- Joins a 2.8 mm antenna tube to its hinge and passes the radio signal into it. Datum: pivot axis; x along the tube.
- The tube's end sits at x 10 and needs 10 mm of grip.
- Hinge pin: steel, 2.5 mm, in a fork 5.6 mm wide.
- A wall 2.3 mm behind the pivot must stop the arm at 48° above level. Stowed, the arm points straight down.
- A torsion spring sits round the pin: 3.7 mm across, 3.5 mm long when wound. One leg runs back through the wall 1.7 mm above the pivot, 1.5 mm to the -y side of the fork's middle; the other must push the arm open with 1.2 to 2.9 N mm.
- Stowed, the deployer allows 3 mm outward from the pivot. Inward, a screw head stands 2.3 mm away, from x 5.6 to 10.4.
- Works once, unlubricated, in vacuum.
- Twenty a year.

Brass C360 conducts, cuts cleanly at this size and runs dry on a steel pin. The block is milled first. Its taper, sleeve and bore are then turned in one chucking, which keeps them on one axis.

The knuckle is 5.4 mm wide, 0.1 mm free on each side of the fork. A room 3.7 mm wide, open below, takes the spring, and its roof receives the moving leg. A slot through the heel lets the fixed leg swing.

The heel's flat stands upright against the wall at 48°. Stowed, it reaches 2.85 mm outward, inside the 3 mm limit. The underside lies at 1.95 mm and clears the screw head by 0.35 mm.

The tube is glued with conductive epoxy into a 2.85 mm bore, 10 mm deep. An R50 arc leads from the knuckle into the 3.8 mm sleeve, so no step weakens it there.

CAD program (FreeCAD, mm):

```python
"""Rod holder."""

import math
import FreeCAD as App
import Part
from FreeCAD import Vector

ROD_ANGLE = 48  # above level, open
ROD_SEAT, ROD_BORE = 10, 2.85
PIVOT_D = 2.5  # the hinge pin
PIVOT_PLAY = 0.03
STOP_WALL = 2.3
HOLDER_W, KNUCKLE_R = 5.4, 2.2
BELLY, BELLY_FROM = 1.95, 5  # stowed, the holder's underside clears a panel screw
HEEL_FROM, HEEL_TO = 0.4, 1.7
SLEEVE_D, SLEEVE_TO = 3.8, 20
TAPER_D, TAPER_R, TAPER_TO = 8, 50, 18.5  # one hollow arc runs from round the knuckle's corners into the sleeve
SLEEVE_LEAD_IN = 0.15
SLOT_W, ROOF_TO, SLOT_R = 3.7, 6.2, 1  # the spring's room in the knuckle
LEG_SLOT_W, LEG_SLOT_TO = 1.6, 1.5  # through the heel: the spring's fixed leg swings in it
VENT_D, VENT_X = 1.3, 2.8  # through the roof of the spring's room
WIRE_D = 0.3
COIL_MEAN_R = 1.7


def arc_closed_face(points, via):
    """A face inside a polyline and the arc that leads from its end back to its start."""
    arc = Part.Arc(points[-1], via, points[0]).toShape()
    return Part.Face(Part.Wire(Part.makePolygon(points).Edges + [arc]))


def holder_profile():
    """A round knuckle with a heel that stands upright against the bracket's wall when the rod is open."""
    axis = Vector(0, -1, 0)
    low, high = (App.Rotation(axis, -ROD_ANGLE).multVec(Vector(-STOP_WALL, 0, z)) for z in (HEEL_FROM, HEEL_TO))
    blend_angle = math.degrees(math.acos(KNUCKLE_R / low.Length))
    blend = App.Rotation(axis, blend_angle).multVec(low * (KNUCKLE_R / low.Length))
    return arc_closed_face([
        Vector(0, 0, -KNUCKLE_R),
        Vector(BELLY_FROM, 0, -BELLY),
        Vector(SLEEVE_TO, 0, -BELLY),
        Vector(SLEEVE_TO, 0, BELLY),
        high, low, blend,
    ], Vector(-KNUCKLE_R, 0, 0))


ROOF = COIL_MEAN_R + WIRE_D / 2  # the spring's moving leg presses on this
LEG_SLOT_Y = (LEG_SLOT_W - SLOT_W) / 2
taper_x = lambda d: TAPER_TO - math.sqrt(TAPER_R ** 2 - (TAPER_R - (d - SLEEVE_D) / 2) ** 2)  # where the taper has this diameter

holder = holder_profile().translated(Vector(0, -HOLDER_W / 2, 0)).extrude(Vector(0, HOLDER_W, 0))

# turned: the block's corners and flats fade into the sleeve
taper_mid_d = (SLEEVE_D + TAPER_D) / 2
turned = arc_closed_face([
    Vector(taper_x(TAPER_D), TAPER_D / 2, 0),
    Vector(-TAPER_D, TAPER_D / 2, 0),
    Vector(-TAPER_D, 0, 0),
    Vector(SLEEVE_TO, 0, 0),
    Vector(SLEEVE_TO, SLEEVE_D / 2, 0),
    Vector(TAPER_TO, SLEEVE_D / 2, 0),
], Vector(taper_x(taper_mid_d), taper_mid_d / 2, 0))
holder = holder.common(turned.revolve(Vector(0, 0, 0), Vector(1, 0, 0), 360))

room = Part.makeBox(2 * ROOF_TO, SLOT_W, TAPER_D, Vector(-ROOF_TO, -SLOT_W / 2, ROOF - TAPER_D))
room = room.makeFillet(SLOT_R, [e for e in room.Edges if e.BoundBox.ZLength > TAPER_D / 2])
holder = holder.cut(room)

leg_slot_x = LEG_SLOT_TO - LEG_SLOT_W / 2
leg_slot = arc_closed_face([
    Vector(leg_slot_x, LEG_SLOT_Y + LEG_SLOT_W / 2, 0),
    Vector(LEG_SLOT_TO - 2 * KNUCKLE_R, LEG_SLOT_Y + LEG_SLOT_W / 2, 0),
    Vector(LEG_SLOT_TO - 2 * KNUCKLE_R, LEG_SLOT_Y - LEG_SLOT_W / 2, 0),
    Vector(leg_slot_x, LEG_SLOT_Y - LEG_SLOT_W / 2, 0),
], Vector(LEG_SLOT_TO, LEG_SLOT_Y, 0)).extrude(Vector(0, 0, TAPER_D))
holder = holder.cut(leg_slot)
holder = holder.cut(Part.makeCylinder(VENT_D / 2, TAPER_D, Vector(VENT_X, 0, 0)))

holder = holder.cut(Part.makeCylinder((PIVOT_D + PIVOT_PLAY) / 2, 2 * HOLDER_W, Vector(0, -HOLDER_W, 0), Vector(0, 1, 0)))

holder = holder.cut(Part.makeCylinder(ROD_BORE / 2, SLEEVE_TO - ROD_SEAT, Vector(ROD_SEAT, 0, 0), Vector(1, 0, 0)))
holder = holder.cut(Part.makeCone(ROD_BORE / 2, ROD_BORE / 2 + SLEEVE_LEAD_IN, SLEEVE_LEAD_IN,
                                  Vector(SLEEVE_TO - SLEEVE_LEAD_IN, 0, 0), Vector(1, 0, 0)))

result = holder.removeSplitter()
Part.show(result)
```
